- Closes the rear of an extruder's oil-filled gearbox. Datum: the joint face and the output shaft's axis; x points away from the case.
- Case, with an O-ring in its joint face, inside the bolts: M12 bolts at (±91, −148), (±105, −72), (±105, 32), (±91, 93), (0, 107); 8 mm dowels at (−106, −120), (106, −5).
- Output axis, in order from the joint: ball bearing 80 × 21, a collar 76 × 14, a thrust bearing 78 × 22 that pushes 13.6 kN along x. Oil is piped in behind it through G1/8.
- Input axis at (0, −104): ball bearing 72 × 17 with 0.4 of end float, 35 mm shaft, lip seal 52 × 7.
- Motor bell on the input axis, face at x = 73: centring bore 130, 5 deep; four M10 on a 176 circle, at 45° to the vertical.
- It must come off its dowels for service.
- 12 a year.

Bosses, ribs and a well on a thin plate make this a casting: a solid block of 240 × 308 × 77 would start at about 41 kg. I sand-cast it in GJL-300, with 1.5° of draft and 3 mm of stock on the machined faces.

The plate is 18 mm thick. The thrust bearing sits in a 104 mm boss with 16 mm of iron behind it, and three 14 mm ribs lead its 13.6 kN out toward the upper bolts. The bearing bores are machined from the joint side, so the two axes can be held 104 apart in one setting. The seal sits in a well inside the bell's spigot, which stands 4 mm proud and measures 129.88.

One dowel hole is round and the other a slot, so the pair can't bind. Two M8 threads take jacking screws that push the cover off.

The model, in build123d:

```python
"""Gearbox cover. x runs from the gearbox's front face: the joint is at x = 433, and the output shaft's axis at y = 12.5, z = 0."""

import math
from build123d import *

CENTRES = 25
REAR = CENTRES / 2
PORT_DEPTH = 7.5
SPIGOT_H = 4
BELL_PLAY = 0.12
COVER_X = 433
BELL_X = 506
COVER_T = 18
COVER_WELL = BELL_X - 18
THRUST_BOSS_D = 104
EAR_D = 26
RIB = 14
COVER_RIBS, RIB_ROOT, RIB_TOE = ((45, 76), (90, 54), (135, 76)), 35, 115  # angle and length; radii about the output shaft
BALL_RELIEF_D = 63
INPUT_WAY_D = 42
BOLT_SPOT_D = 20
BELL_TAP = 22
COVER_PLATE, INPUT_SEAL_X = (REAR - 120, REAR + 120, -186, 122, 50), COVER_WELL - 2
COVER_BOLT_X = COVER_X + COVER_T - 2
DRAFT, CAST_STOCK, CAST_R = 1.5, 3, 3
MAIN_MODULE = 2
INPUT_TEETH = 24
WHEEL_TEETH = 80
INPUT_Z = -MAIN_MODULE * (INPUT_TEETH + WHEEL_TEETH) / 2
MAIN_SHAFTS = [(REAR, 0), (REAR, INPUT_Z)]
BALL = (35, 72, 17)
COVER_BALL = (35, 80, 21)
RING_PLAY = 0.01
INPUT_FLOAT = 0.4
THRUST = (40, 78, 22)
THRUST_COLLAR = (30, 76, 14)
INPUT_SEAL = (35, 52, 7)
THRUST_X = COVER_X + COVER_BALL[2] + THRUST_COLLAR[2]
COVER_DOWELS = [(REAR - 106, -120), (REAR + 106, -5)]
COVER_JACKS = [(REAR + 106, -120), (REAR - 42, 107)]  # two M8 screws push the cover off its dowels
CASE_BOLTS = [(REAR + side * y, z) for side in (-1, 1) for y, z in ((91, -148), (105, -72), (105, 32), (91, 93))] + [(REAR, 107)]
JET_D = 3
THRUST_FEED = (REAR, 12)
BELL_SPIGOT = 130
BELL_CIRCLE = 176
PITCH = {3: 0.5, 4: 0.7, 5: 0.8, 6: 1, 8: 1.25, 10: 1.5, 12: 1.75, 20: 2.5}
M3, M4, M5, M6, M8, M10, M12, M20 = PITCH.items()
G18 = (9.73, 0.907)
G38 = (16.66, 1.337)
G12 = (20.96, 1.814)
UNF = (12.7, 1.27)
DOWEL, DOWEL_HOLE = (8, 16), 10  # ISO 2338 m6
DOWEL_PLAY = 0.5  # each way, of the second dowel of a pair in its slot
CLEAR = {3: 3.4, 4: 4.5, 5: 5.5, 6: 6.6, 8: 9, 10: 11, 12: 13.5}
CUT, ORIGIN = Mode.SUBTRACT, ((0, 0),)


def outline(*corners):
    """A polygon; a third number rounds that corner."""
    with BuildSketch() as sketch:
        with BuildLine():
            Polyline(*[corner[:2] for corner in corners], close=True)
        make_face()
        for u, v, radius in (corner for corner in corners if len(corner) == 3):
            fillet(sketch.vertices().sort_by_distance((u, v, 0))[0], radius)
    return sketch.sketch


def rounded(u0, u1, v0, v1, radius):
    with BuildSketch() as sketch:
        with Locations(((u0 + u1) / 2, (v0 + v1) / 2)):
            RectangleRounded(u1 - u0, v1 - v0, radius)
    return sketch.sketch


def slots(length, width, at=ORIGIN, turn=0):
    with BuildSketch() as sketch:
        with Locations(*at):
            SlotOverall(length, width, rotation=turn)
    return sketch.sketch


def discs(diameter, at=ORIGIN):
    with BuildSketch() as sketch:
        with Locations(*at):
            Circle(diameter / 2)
    return sketch.sketch


def blended(radius, *shapes):
    """Shapes run together, with fillets where their outlines cross."""
    with BuildSketch() as sketch:
        add(shapes)
        own = [Vector(corner) for shape in shapes for corner in shape.vertices()]
        fillet([corner for corner in sketch.vertices() if all((Vector(corner) - each).length > 0.001 for each in own)], radius)
    return sketch.sketch


def polar(radius, angle):
    return radius * math.cos(math.radians(angle)), radius * math.sin(math.radians(angle))


def bolt_circle(diameter, centre=(0, 0)):
    """Four places at 45 degrees."""
    return [(centre[0] + u, centre[1] + v) for u, v in (polar(diameter / 2, 45 + 90 * k) for k in range(4))]


def across(axis, level):
    return {"X": Plane.YZ.offset(level), "Y": Plane.XZ.offset(-level), "Z": Plane.XY.offset(level)}[axis]


def prism(sketch, start, end, axis="Z", mode=Mode.ADD):
    extrude(across(axis, min(start, end)) * sketch, amount=abs(end - start), dir=getattr(Axis, axis).direction, mode=mode)


def drafted(sketch, start, end, mode=Mode.ADD, angle=DRAFT):
    """A cast form along X that narrows from start to end."""
    for face in sketch.faces():
        with BuildPart(mode=Mode.PRIVATE) as form:
            prism(face, start, end, "X")
            draft(form.faces().filter_by(Axis.X, reverse=True), Plane((start, 0, 0), z_dir=(end - start, 0, 0)), angle)
        add(form.part, mode=mode)


def block(x0, x1, y0, y1, z0, z1, mode=Mode.ADD):
    with Locations(((x0 + x1) / 2, (y0 + y1) / 2, (z0 + z1) / 2)):
        Box(abs(x1 - x0), abs(y1 - y0), abs(z1 - z0), mode=mode)


def rod(diameter, start, end, axis="Z", at=ORIGIN, mode=Mode.ADD):
    middle = (start + end) / 2
    with Locations(*[{"X": (middle, u, v), "Y": (u, middle, v), "Z": (u, v, middle)}[axis] for u, v in at]):
        Cylinder(diameter / 2, abs(end - start), rotation={"X": (0, 90, 0), "Y": (90, 0, 0), "Z": (0, 0, 0)}[axis], mode=mode)


def hole(diameter, start, end, axis="Z", at=ORIGIN):
    rod(diameter, start, end, axis, at, CUT)


def core_size(thread):
    return {M12: 10.2, G38: 15.25, G12: 19, UNF: 11.5}.get(thread, round(thread[0] - thread[1], 1))


def tapped(thread, mouth, end, axis="Z", at=ORIGIN, spare=3):
    """A blind thread, drilled some pitches deeper."""
    hole(thread[0], mouth, end, axis, at)
    hole(core_size(thread), end, end + math.copysign(spare * thread[1], end - mouth), axis, at)


def countersunk(diameter, mouth, end, axis="Z", at=ORIGIN):
    """A cone of 45 degrees that narrows to the diameter at its end."""
    depth, inward = abs(end - mouth), getattr(Axis, axis).direction * (end - mouth)
    with Locations(*[Plane(across(axis, mouth).from_local_coords(place), z_dir=inward) for place in at]):
        Cone(diameter / 2 + depth, diameter / 2, depth, align=(Align.CENTER, Align.CENTER, Align.MIN), mode=CUT)


def bored(diameter, mouth, end, axis="Z", at=ORIGIN, lead=1):
    """A seat with its lead-in."""
    hole(diameter, mouth, end, axis, at)
    countersunk(diameter - 0.4, mouth, mouth + math.copysign(lead + 0.2, end - mouth), axis, at)


def dowel_slot(diameter, pair):
    """At the second dowel, and in line with the first."""
    (u0, v0), (u1, v1) = pair
    return slots(diameter + 2 * DOWEL_PLAY, diameter, pair[1:], math.degrees(math.atan2(v1 - v0, u1 - u0)))


def hole_and_slot(diameter, mouth, end, axis, pair, through=None):
    """The piece that slips over a pair of dowels: the hole places it, and the slot keeps it from turning."""
    hole(diameter, mouth, through or end, axis, pair[:1])
    prism(dowel_slot(diameter, pair), mouth, end, axis, CUT)
    hole(diameter - 0.2, mouth, through or end + math.copysign(1, end - mouth), axis, pair)


def foot_edges(part, level, outer):
    """Where the floors at a level meet the walls round them (outer), or the bosses and ribs that stand on them."""
    floors = part.faces().filter_by(Plane.YZ).filter_by_position(Axis.X, level - 0.1, level + 0.1)
    return [edge for floor in floors for wire in ([floor.outer_wire()] if outer else floor.inner_wires()) for edge in wire.edges()]


def machined_off(face, way):
    """Takes a casting's stock off a face across X."""
    block(face, face + way * 20, -200, 200, -250, 200, CUT)


def cover_casting():
    """A plate with the bearings' bosses, four lobes for the bell, and ribs that lead the output shaft's thrust to the bolts."""
    plate, top = COVER_X + COVER_T, BELL_X + SPIGOT_H + CAST_STOCK
    cross = [slots(BELL_CIRCLE + EAR_D - 2, EAR_D, MAIN_SHAFTS[1:], turn) for turn in (45, 135)]
    ribs = [slots(length, RIB, [(REAR + u, v)], turn) for turn, length in COVER_RIBS for u, v in [polar(RIB_ROOT + length / 2, turn)]]
    slope = outline((top, THRUST_BOSS_D / 2 + 4), (plate + 2 * CAST_R, RIB_TOE), (top, RIB_TOE))
    with BuildPart() as part:
        drafted(rounded(*COVER_PLATE), COVER_X - CAST_STOCK, plate)
        drafted(blended(4, discs(BELL_SPIGOT + 16, MAIN_SHAFTS[1:]), discs(THRUST_BOSS_D, MAIN_SHAFTS[:1]), *cross, *ribs), plate, top)
        revolve(Pos(0, REAR) * slope, Axis((0, REAR, 0), (1, 0, 0)), 180, mode=CUT)
        drafted(discs(BELL_SPIGOT - 24, MAIN_SHAFTS[1:]), top, COVER_WELL, CUT, 10)
        fillet(foot_edges(part, plate, False) + [edge for edge in foot_edges(part, COVER_WELL, True) if edge.is_closed], CAST_R)
    return part.part


seat, output, entry = COVER_X + BALL[2], MAIN_SHAFTS[:1], MAIN_SHAFTS[1:]
with BuildPart() as part:
    add(cover_casting())
    machined_off(COVER_X, -1)
    machined_off(BELL_X + SPIGOT_H, 1)
    prism(discs(400, entry) - discs(BELL_SPIGOT - BELL_PLAY, entry), BELL_X, BELL_X + SPIGOT_H, "X", CUT)
    bored(COVER_BALL[1] + RING_PLAY, COVER_X, THRUST_X, "X", output)
    hole(THRUST[1] + RING_PLAY, THRUST_X, THRUST_X + THRUST[2], "X", output)
    tapped(G18, BELL_X, BELL_X - PORT_DEPTH, "X", [THRUST_FEED], 2)
    hole(JET_D, THRUST_X, BELL_X, "X", [THRUST_FEED])
    bored(BALL[1] + RING_PLAY, COVER_X, seat + INPUT_FLOAT, "X", entry)
    hole(BALL_RELIEF_D, seat, seat + 2, "X", entry)
    hole(INPUT_WAY_D, seat, COVER_WELL, "X", entry)
    bored(INPUT_SEAL[1], COVER_WELL, INPUT_SEAL_X - INPUT_SEAL[2], "X", entry)
    hole(CLEAR[12], COVER_X, COVER_BOLT_X, "X", CASE_BOLTS)
    hole(BOLT_SPOT_D, COVER_BOLT_X, BELL_X, "X", CASE_BOLTS)
    hole_and_slot(DOWEL[0], COVER_X, COVER_X + DOWEL_HOLE, "X", COVER_DOWELS, through=BELL_X)
    hole(M8[0], COVER_X, COVER_X + COVER_T, "X", COVER_JACKS)
    tapped(M10, BELL_X, BELL_X - BELL_TAP, "X", bolt_circle(BELL_CIRCLE, entry[0]))

result = part.part
```
